Two of these hold up the front of a robot's payload top, above the slot through which its lidar looks. The top's lower sheet lies 27 mm above the deck. Each post carries up to 750 N downward.

From the post's axis: the deck is 3 mm thick and has a 14.5 mm hole there. The upper sheet is 3 mm thick with a 6.6 mm hole. An M6 bolt comes down through everything into a nut under the deck. The lidar's axis is 148 mm ahead and 122 mm toward the robot's middle. It scans 270 degrees, symmetrical about straight ahead, and no part of the post may enter that view. The post is in plain sight and gets wiped with cleaning agents. We'll need 2,000 a year.

The edge of the lidar's view passes 18.4 mm from the post's axis: (148 - 122) x 0.707. A 35 mm diameter stays 0.9 mm outside it. I use nearly all of that room, not for strength, since 750 N on 930 mm² is under 1 MPa, but because a wide seat spreads the load over two thin sheets and steadies the top.

The post is turned from 35 mm aluminium bar, so the outside needs no cut but its chamfers. At this volume a casting tool would gain nothing on so plain a shape. It is 27 mm long between its faces.

A 14 mm pilot, 2 mm long, drops into the deck's hole and locates the post before the bolt goes in; it ends within the sheet and can't touch the nut. The bore is 6.6 mm. Rims are chamfered 0.5 mm. Black anodising stands up to wiping.

CAD program (CadQuery, mm):

```python
"""Post."""

import cadquery as cq

HEIGHT = 317
PLATE_T = 3
BAND_H = 22
TOP_Z = HEIGHT - PLATE_T
BAND_Z = TOP_Z - BAND_H
RING_TRAY_Z = BAND_Z - PLATE_T
DECK_TOP = 262
POST_D = 35
POST_H = RING_TRAY_Z - DECK_TOP
POST_PILOT_D, POST_PILOT_H = 14, 2
CLEAR = {3: 3.4, 4: 4.5, 5: 5.5, 6: 6.6, 10: 11}  # ISO 273 medium

post = (
    cq.Workplane("XY")
    .circle(POST_D / 2)
    .extrude(POST_H)
    .faces("<Z")
    .workplane()
    .circle(POST_PILOT_D / 2)
    .extrude(POST_PILOT_H)
    .edges(cq.selectors.RadiusNthSelector(-1))
    .chamfer(0.5)
    .edges("<Z")
    .chamfer(0.5)
    .faces(">Z")
    .workplane()
    .hole(CLEAR[6])
)

result = post
```
